This is the front half of an upright power strip's case and carries all its insides. Places are (x, height) from the middle of the face, in mm.
- Outlet bodies at x 4, each with a 3 x 1 rib on top: 32.2 x 48.9 at ±150, ±212.5, ±337.5, ±400, ±525; 29.2 x 37.7 at ±275, ±462.5. They clip behind 1.46 at most.
- Display 25 x 19, behind a window 21.5 x 18.5 (3, 28.5); jacks 15.9 x 14 (10, -9.5), 13.9 x 14 (-7.5, -9.5); button 12.5 (3, 9); reset (-16, 16); 3 mm lamps (18.5, 31.5/43.5/55.5), (2, -20.5/-25.5).
- End plates 1616 apart, threads M3 (±20, ±778); countersunk screws with small heads, 5 x 0.9.
- Cover: 56 wide, 1.21 thick, ending 28 behind the face; M3 screws 34 behind, heights ±150, ±450, ±750.
- Looms to tie, 34 behind: right ±65, left 615, 690.
- Studs welded inside the face: M4 for earth (0, 742); M3 standoffs for the boards (±16, -107/-23/5/69/595/695).
- 60 N pull at mid-height between hangers 1556 apart.
- 10,000 a year.

A long piece with many openings suits a turret punch and a press brake, so this is DC01 steel, powder coated. The studs are welded on before the powder, and masked from it. At 1.21 mm plus paint it stays inside the outlets' 1.46 mm grip. The pull bends it with 60 × 1556 / 4 = 23 N·m, about 27 MPa at an outlet cut-out.

Each cut-out is 0.2 mm larger than its outlet all round, with a notch for the rib, so an outlet can't go in upside down. The legs step in by 1.36 mm from 19 mm behind the face. They slip inside the cover with 0.15 mm a side for paint, and the outsides stay flush. They end 40 mm back, past the screw row, where drawn collars 1.2 mm high give each M3 screw 2.4 mm of thread.

Countersinks at the ends keep those screws flush with the face. Four bridges, 3 mm wide and pressed 2.8 mm inward from the legs, take the looms' ties without any added part.

The model, in FreeCAD:

```python
"""Front channel."""

import FreeCAD as App
import Part
from FreeCAD import Vector
import math

LENGTH = 1619
WIDTH = 56
SHEET, BEND_R = 1.21, 1.2
PLATE = 1.52
HALF = LENGTH / 2 - PLATE - 0.3  # channel and cover end just under the end plates
GROOVE = (19, 28)  # along each side, from the channel's joggle to the cover's edge
JOGGLE, JOGGLE_ANGLE, LEG_END = SHEET + 0.15, 15, 40  # the legs go inside the cover, with room for the paint
SIDE_SCREW_Y, SIDE_SCREWS = 34, [s * z for s in (-1, 1) for z in (150, 450, 750)]  # screws between cover and channel
PEG_Z = 778
END_SCREW_X = 20
SINK_D = 5.2
M3_CLEAR = 3.4
COLLAR = 1.2  # drawn and tapped collars, about as high as the holes' metal gives: threads of 0.7 to 0.9 d

# Each outlet: middles of its sockets, and the groove that takes the plug's shroud
C13 = ((-12.1, 12.1), (29, 21.5))
C19 = ((0,), (26, 34.5))
WALL = 1.6
CUT_PLAY = 0.2
KEY = (3, 1, 4)  # a rib on the frame and a notch in its cut-out: it can't go in upside down
OUTLET_X, OUTLET_FIRST, OUTLET_PITCH = 4, 150, 62.5
BANK = (C13, C13, C19, C13, C13, C19, C13)  # from the middle outward
OUTLETS = [(kind, s * (OUTLET_FIRST + i * OUTLET_PITCH)) for s in (1, -1) for i, kind in enumerate(BANK)]
BRIDGE = (16, 3, 2.8)
LEG_X = WIDTH / 2 - JOGGLE - SHEET
TIES = [(1, 65), (1, -65), (-1, 615), (-1, 690)]  # side and height
DISPLAY_AT = (3, 28.5)
WINDOW = (21.5, 18.5)
BUTTON_AT = (3, 9)
BUTTON_D = 12.5
BUTTON_PLAY = 0.4
LOAD_LAMPS, STATUS_LAMPS, LAMP_HOLE = [(18.5, 55.5 - 12 * i) for i in range(3)], [(2, -20.5), (2, -25.5)], 3.6
RESET_AT, RESET_HOLE = (-16, 16), 1.5  # pinhole over the reset switch
NETWORK_AT, SERIAL_AT, RJ45, RJ12, JACK_H, JACK_PLAY = (10, -9.5), (-7.5, -9.5), (11.9, 8), (9.9, 6), 14, 0.3
JACK_WALL = 2


def mirrored(half):
    """A whole line of points from its right half."""
    return [(-x, y) for x, y in reversed(half)] + half


SIDE_X = WIDTH / 2 - SHEET / 2
END_SCREWS = [(x, z) for x in (-END_SCREW_X, END_SCREW_X) for z in (-PEG_Z, PEG_Z)]


def folded(offset, lower_r, upper_r):
    """The filled channel out to one face of its sheet, offset from the sheet's middle."""
    mitre = offset * math.tan(math.radians(JOGGLE_ANGLE / 2))
    x, y = SIDE_X + offset, GROOVE[0] + mitre
    line = mirrored([(x, SHEET / 2 - offset), (x, y),
                     (x - JOGGLE, y + JOGGLE / math.tan(math.radians(JOGGLE_ANGLE))), (x - JOGGLE, LEG_END)])
    points = [Vector(px, py, -HALF) for px, py in line]
    solid = Part.Face(Part.makePolygon(points + points[:1])).extrude(Vector(0, 0, 2 * HALF))
    # bottom bends and the start of the joggle, then the joggle's end
    for r, low, high in ((lower_r, -1, GROOVE[0] + 1), (upper_r, GROOVE[0] + 1, LEG_END - 1)):
        bends = [e for e in solid.Edges if abs(e.CenterOfMass.z) < 1 and low < e.CenterOfMass.y < high]
        solid = solid.makeFillet(r, bends)
    return solid


def cut_out(kind):
    ways, groove = kind
    return groove[0] + 2 * (WALL + CUT_PLAY), groove[1] + 2 * (max(ways) + WALL + CUT_PLAY)


def jack_window(jack):
    return jack[0] + 2 * JACK_WALL + 2 * JACK_PLAY, JACK_H + 2 * JACK_PLAY


JACK_WINDOWS = [(jack_window(RJ45), NETWORK_AT), (jack_window(RJ12), SERIAL_AT)]
KEY_NOTCHES = [((KEY[0] + 4 * CUT_PLAY, 2 * KEY[1]), (OUTLET_X, z + cut_out(kind)[1] / 2)) for kind, z in OUTLETS]
FACE_WINDOWS = [*KEY_NOTCHES, *[(cut_out(kind), (OUTLET_X, z)) for kind, z in OUTLETS], (WINDOW, DISPLAY_AT), *JACK_WINDOWS]
SWITCH_HOLES = [(BUTTON_D + 2 * BUTTON_PLAY, BUTTON_AT), (RESET_HOLE, RESET_AT)]
FACE_HOLES = [*SWITCH_HOLES, *[(LAMP_HOLE, at) for at in LOAD_LAMPS + STATUS_LAMPS]]
WINDOW_R = 0.3

channel = folded(SHEET / 2, BEND_R + SHEET, BEND_R).cut(folded(-SHEET / 2, BEND_R, BEND_R + SHEET))

for (w, h), (x, z) in FACE_WINDOWS:
    window = Part.makeBox(w, SHEET, h, Vector(x - w / 2, 0, z - h / 2))
    corners = [e for e in window.Edges if e.BoundBox.YLength > SHEET / 2]
    channel = channel.cut(window.makeFillet(WINDOW_R, corners))
for d, (x, z) in FACE_HOLES:
    channel = channel.cut(Part.makeCylinder(d / 2, SHEET, Vector(x, 0, z), Vector(0, 1, 0)))

for x, z in END_SCREWS:
    at, inward = Vector(x, 0, z), Vector(0, 1, 0)
    channel = channel.cut(Part.makeCylinder(M3_CLEAR / 2, SHEET, at, inward))
    channel = channel.cut(Part.makeCone(SINK_D / 2, M3_CLEAR / 2, (SINK_D - M3_CLEAR) / 2, at, inward))

# drawn collars inside the legs, tapped for the side screws
for side in (-1, 1):
    outward = Vector(side, 0, 0)
    for z in SIDE_SCREWS:
        start = Vector(side * (LEG_X - COLLAR), SIDE_SCREW_Y, z)
        collar = Part.makeCylinder((3 + SHEET) / 2, COLLAR, start, outward)
        hole = Part.makeCylinder(3 / 2, COLLAR + SHEET, start, outward)
        channel = channel.fuse(collar).cut(hole)

length, width, height = BRIDGE
ramps = mirrored([(length / 2 - height, height), (length / 2, 0)])
for side, z in TIES:  # each bridge, and the hollow under it
    bridge, hollow = [
        Part.Face(Part.makePolygon([
            Vector(side * (x - rise), SIDE_SCREW_Y - width / 2, z + along) for along, rise in ramps + ramps[:1]
        ])).extrude(Vector(0, width, 0))
        for x in (LEG_X, LEG_X + SHEET)
    ]
    channel = channel.fuse(bridge).cut(hollow)

result = channel.removeSplitter()
Part.show(result)
```
